Wires and an air hose pass through the middle of a robot's two smallest joints, where the hollow motor shaft, 13 mm in bore, spins at 3,000 rpm around them; a guard that turns with the slow output must keep them off it. From the gear's output face, the output flange's 6 mm web lies outward with an 11.5 mm hole, and 82.5 to 85 mm inward a magnetic ring with an 11.5 bore must sit on the guard's tail and turn true with the output, since it reports the joint's angle. A bought rubber grip for a 10 mm bore closes the outer end, the load is only the twist of the wires, and 200 guards are needed a year.

The bore is 10 for the rubber grip, and the motor shaft leaves 13. A 12 mm outside gives a 1 mm wall and a gap of 0.5 all round. It is turned from 6061-T6, 91 long.

Keeping that gap at the far end decides the fixing. A slip fit with 0.04 of play in a web only 6 thick could lean by 0.04 / 6 x 85 = 0.57 at the tail, and the tube would touch the spinning shaft. The spigot is therefore 11.53 for the 11.5 hole, a press fit with 0.03 of interference. The step to 12 behind it stops the tube at the right depth.

At the tail the last 2.5 mm is turned down to 11.46. The magnetic ring slips on without force, which would strain the press fit, and its seat is as long as the ring is thick. The shoulder sets its distance, and glue holds it there: with 0.04 of play it could otherwise turn on the tail and report a false angle.

The wires and the hose rub on the bore's edge at the tail as the guard turns, and a sharp edge can cut them. It is therefore rounded to a radius of 0.3; the wall there is 0.73, which leaves room for this beside the 0.3 chamfer outside.

The part in OpenSCAD (millimetres):

```openscad
// Hand wire tube.

$fn = 96;

PRESS = 0.03;
SLIP = 0.04;

// Small hub
tube = 12;
tube_end = 11.5;
way = 10;
race_w = 5;
post = 20;

// Hand joint
gear_l = 35;
web = 6;
stack = 14;
winding = 4;

// Cartridge levels count from the gear's output face.
stack_top = -gear_l - 1.5 - winding;
stack_end = stack_top - stack;
can_floor = stack_end - winding - 2;
can_end = can_floor - race_w - 1.5;
board_z = can_end - post;

tail = board_z + 2;
end = tube_end - SLIP;
spigot = tube_end + PRESS;
chamfer = 0.3;
round_r = 0.3;

// Its spigot is pressed into the output flange, which keeps the tail true inside the rotor; the encoder ring slips on to the tail.
module wire_tube_profile() {
    polygon(concat(
        // the bore's edge at the tail, where wires and hose rub
        [for (a = [180 : 11.25 : 270])
            [way / 2 + round_r + round_r * cos(a), tail + round_r + round_r * sin(a)]],
        [
            [end / 2 - chamfer, tail],
            [end / 2, tail + chamfer],
            [end / 2, tail + 2.5],
            [tube / 2, tail + 2.5],
            [tube / 2, 0],
            [spigot / 2, 0],
            [spigot / 2, web - chamfer],
            [spigot / 2 - chamfer, web],
            [way / 2, web]
        ]
    ));
}

rotate_extrude() wire_tube_profile();
```
